A flat card figure has to be stuck to the front of a small plastic gearbox by a child, without wet glue. Measured from the gearbox's shaft, the flat face reaches 10.5 mm to each side and 10.5 mm up, with top corners rounded to roughly 4 mm. A shaft end 7 mm across turns flush in the face at the centre and must stay free. Two screw heads, 5.6 mm wide and 2.4 mm high, stand 20.6 mm below it at 8.75 mm either side, and the card must lie flat in front of them. Two pieces go into each toy, so 100,000 a year.

The card has to clear screw heads 2.4 mm high, so the pad is 3 mm thick. Double-sided foam tape gives that thickness and the adhesive in one piece, and a steel-rule die cuts it.

One pad goes on each side of the turning shaft end. At 6 mm wide and centred 7.5 mm out, it runs from 4.5 to 10.5 mm. That leaves 1 mm to the shaft and uses the flat face to its edge.

It is 24 mm long, from 8 mm above the shaft to 16 mm below, and ends 1.8 mm above the screw heads. The corners are rounded to 1 mm; a square one would overhang the gearbox's rounded top corner. The pad is symmetric, so it cannot be put on the wrong way round.

CAD program (CadQuery, mm):

```python
"""Foam pad. Origin in the middle of the face that sticks to the gearbox, 7.5 mm to the side of the shaft and 4 mm below it; y is up, z points to the card."""

import cadquery as cq

PAD_W = 6
PAD_H = 24
PAD_T = 3
PAD_R = 1

pad = (
    cq.Workplane("XY")
    .rect(PAD_W, PAD_H)
    .extrude(PAD_T)
    .edges("|Z")
    .fillet(PAD_R)
)

result = pad
```
